This lid closes a powder hopper, 620 × 480 mm outside, on a sponge gasket along its rim. From the hopper's centre, with x to the right and y to the rear, it carries eight pumps with M20 necks at x = ±185, y = −180, −90, 0 and 90, and an M20 level probe at (−90, 170). It needs a 63.5 mm powder inlet at (0, 135), on whose surroundings a soft bellows foot 89 mm across must slide and seal; a 125 mm filler opening at (0, −163); and a 35 mm vent at (105, 180). A 50 mm square lifting post stands at (0, −25). An M5 earth stud stands on the top at (240, 190): the lid lies on sponge, and neither it nor its pumps may hold a charge amid the powder. Five latch hooks, 24 mm high, pull on its edge, centred 21 mm below the top: in front at x = ±205, on both sides at y = −135, and behind at x = 0. It is cleaned at each colour change. 200 a year.

A shallow tray turned upside down gives a flat top for the fittings and an edge for the latches. It is cut and folded from 1.5 mm stainless 304, which stands frequent cleaning without paint.

Outside it measures 626.4 × 486.4 mm. Inside the skirt that leaves 1.7 mm per side round the hopper, so the lid finds its place and still lifts off easily. The skirt is 35 mm deep, because the hooks reach 33 mm below the top. Folding all four sides also stiffens a sheet with many holes.

The nine holes for M20 necks are 20.2 mm. Inlet, filler and vent are cut to 63.5, 125 and 35 mm. All are laser cut in the flat sheet, so their positions come from one set-up. The top has no beads, so the bellows foot slides on a smooth face. Hooks, post, vent and earth stud are welded on, and the lid is then passivated. Folding alone leaves the skirt's four corners open: a 3 mm square notch at the top and a 0.3 mm slit below it, which would keep powder of the last colour. So they are welded shut over the skirt's full 35 mm and ground smooth inside and out, flush with the bends, before the lid is passivated.

CAD program (CadQuery, mm):

```python
"""Hopper lid."""

import cadquery as cq

SIEVE_Y = 430
OUTLET_D = 63.5
HOPPER = (620, 480)
HOPPER_Y = 295
HOPPER_T = 1.5
LID_SKIRT = 35
LID_HALF = [side / 2 + 2 * HOPPER_T + 0.2 for side in HOPPER]
PUMPS = [(x, y) for x in (-185, 185) for y in (-180, -90, 0, 90)]
PROBE_AT = (-90, 170)
FILLER_D, FILLER_AT = 125, (0, -163)
INLET_AT = (0, SIEVE_Y - HOPPER_Y)
VENT_D = 38
VENT_AT = (105, 180)

x, y = LID_HALF
lid = (
    cq.Workplane("XY")
    .box(2 * x, 2 * y, LID_SKIRT)
    .translate((0, 0, -LID_SKIRT / 2))
    .edges("|Z or >Z")
    .fillet(2 * HOPPER_T)  # outside the bends
    .faces("<Z")
    .shell(-HOPPER_T)
)
lid = (
    lid.faces(">Z")
    .workplane(origin=(0, 0, 0))
    .pushPoints(PUMPS + [PROBE_AT])
    .hole(20.2)
    .pushPoints([INLET_AT])
    .hole(OUTLET_D)
    .pushPoints([FILLER_AT])
    .hole(FILLER_D)
    .pushPoints([VENT_AT])
    .hole(VENT_D - 2 * HOPPER_T)
)

result = lid
```
